Please design the upper cover of a six-armed spreading drone. It keeps rain, hose water and fertiliser dust off the electronics, and comes off for service. We need 1,500 a year.

The datum is the point where the arm axes meet; z is up and the nose is at -y. The seam with the lower shell is at z = 0. Its outline has flat faces 160 mm from the centre at each arm, every 60° from +x. The two front faces run on to a nose at y = -184, and the tail is flat at y = 161. The lower shell's lip stands 2.5 mm above the seam, 1.2 mm inside the outline.

Each arm passes through a 44 mm round opening centred on the seam. Six M3 inserts face outward at z = 5.5, 2.4 mm inside the outline's points x = ±37, y = -163.5 and x = ±131.6, y = ±79.7. A 50 mm antenna at y = 109 reaches z = 39. Loads are handling and rotor wash.

The cover needs a tight seam and low weight, and carries little load. I mould it in ABS with a 2.2 mm wall and paint it.

The side walls lean in by 1° so that the moulding leaves a plain core and cavity. The seam cuts the arm openings in half, so they are open notches at the rim and need no slides. The six 3.4 mm screw holes do lie across the draw, so they are drilled in a jig afterwards.

Inside the rim, a rebate 2.7 mm high leaves a 1.1 mm skin outside the lower shell's lip. That gives 0.1 mm of side clearance and a stepped path against water.

The roof rises in facets to a hood 77 mm above the seam. It clears the antenna by more than 10 mm, and the folds stiffen what would otherwise be a large flat panel.

The model, in CadQuery:

```python
"""Canopy."""

import math
import cadquery as cq

CLEAR = {3: 3.4, 4: 4.5, 5: 5.5, 6: 6.6}
DRAFT = 1.0
ARM_ANGLES = range(0, 360, 60)
FACE_R = 160
NOSE_R = FACE_R / math.cos(math.radians(30))
SIDE_FACE, CORNER_FACE, WAIST = 32, 45, (142, 50)
SHELL_WALL, SHELL_CORNER = 2.2, 6
LIP_H, LIP_INSET = 2.5, 1.2  # rebate between the shells
ARM_HOLE = 44
ROOF = [(-195, 3, 14, 12, 13.5, 20, 13, 8), (-160, 14, 39, 44, 31, 54, 28, 20), (-120, 25, 57, 72, 42, 85, 35, 24),
        (-65, 35, 71, 88, 53, 106, 38, 28), (0, 40, 77, 92, 61, 112, 39, 29), (60, 38, 74, 86, 60, 106, 39, 28),
        (120, 28, 60, 62, 48, 78, 36, 24), (175, 14, 36, 30, 32, 42, 28, 20)]
EAVES = 175
CANOPY_SCREW_Z = 5.5


def tan(angle):
    return math.tan(math.radians(angle))


def polar(r, angle, across=0):
    c, s = math.cos(math.radians(angle)), math.sin(math.radians(angle))
    return (r * c - across * s, r * s + across * c)


def inset(points, by):
    """An anticlockwise polygon with every side moved inward."""
    corners = []
    for a, b, c in zip(points[-1:] + points[:-1], points, points[1:] + points[:1]):
        m, n = (cq.Vector(p[1] - q[1], q[0] - p[0], 0).normalized() for p, q in ((a, b), (b, c)))
        corner = cq.Vector(b[0], b[1], 0) + (m + n) * (by / (1 + m.dot(n)))
        corners.append((corner.x, corner.y))
    return corners


RIGHT_PLAN = [polar(FACE_R, -60, CORNER_FACE), (WAIST[0], -WAIST[1]), (FACE_R, -SIDE_FACE), (FACE_R, SIDE_FACE), WAIST,
              polar(FACE_R, 60, -CORNER_FACE), polar(FACE_R, 60, CORNER_FACE)]
PLAN = [(0, -NOSE_R), *RIGHT_PLAN, *[(-x, y) for x, y in RIGHT_PLAN[::-1]]]


def plan(z, by=0):
    """The body's outline at a height; both shells lean in from the seam."""
    points = [cq.Vector(x, y, z) for x, y in inset(PLAN, by + abs(z) * tan(DRAFT))]
    face = cq.Face.makeFromWires(cq.Wire.makePolygon(points, close=True))
    return face.fillet2D(SHELL_CORNER, face.Vertices())


def on_wall(side, share):
    """A workplane on the outside of a shell's wall at the seam, with its z outward."""
    a, b = (cq.Vector(*PLAN[i % len(PLAN)], 0) for i in (side, side + 1))
    along = (b - a).normalized()
    return cq.Workplane(cq.Plane(a + (b - a) * share, along, cq.Vector(along.y, -along.x, 0)))


TABS = [on_wall(side, share) for side, share in ((0, 0.31), (1, 0.55), (5, 0.45), (9, 0.55), (13, 0.45), (14, 0.69))]


def canopy_form(wall=0.0, foot=0.0):
    """The canopy as a solid: an upright band under a roof with a raised hood and spine."""
    sections = []
    for y, spine_x, spine_z, hood_x, hood_z, foot_x, foot_z, eaves_z in ROOF:
        right = [(EAVES, -20), (EAVES, eaves_z), (foot_x, foot_z), (hood_x, hood_z), (spine_x, spine_z)]
        points = inset(right + [(-x, z) for x, z in right[::-1]], wall * 1.05)
        sections.append(cq.Wire.makePolygon([cq.Vector(x, y, z) for x, z in points], close=True))
    ends = [plan(foot, wall + 2 * foot * tan(DRAFT)), plan(90, wall)]
    band = cq.Solid.makeLoft([end.outerWire() for end in ends], True)
    roof = cq.Solid.makeLoft(sections)
    return cq.Workplane(obj=band).intersect(cq.Workplane(obj=roof))


def canopy_moulding():
    lip = cq.Solid.extrudeLinear(plan(0, LIP_INSET - 0.1), cq.Vector(0, 0, LIP_H + 0.2))
    canopy = canopy_form().cut(canopy_form(SHELL_WALL, -1)).cut(cq.Workplane(obj=lip))
    arm_hole = cq.Workplane("YZ", origin=(FACE_R - 8, 0, 0)).circle(ARM_HOLE / 2).extrude(12)
    for a in ARM_ANGLES:
        canopy = canopy.cut(arm_hole.rotate((0, 0, 0), (0, 0, 1), a))
    return canopy


canopy = canopy_moulding()
for tab in TABS:
    canopy = canopy.cut(
        tab.workplane(offset=-0.05).center(0, CANOPY_SCREW_Z).circle(CLEAR[3] / 2).extrude(-4)
    )

result = canopy
```
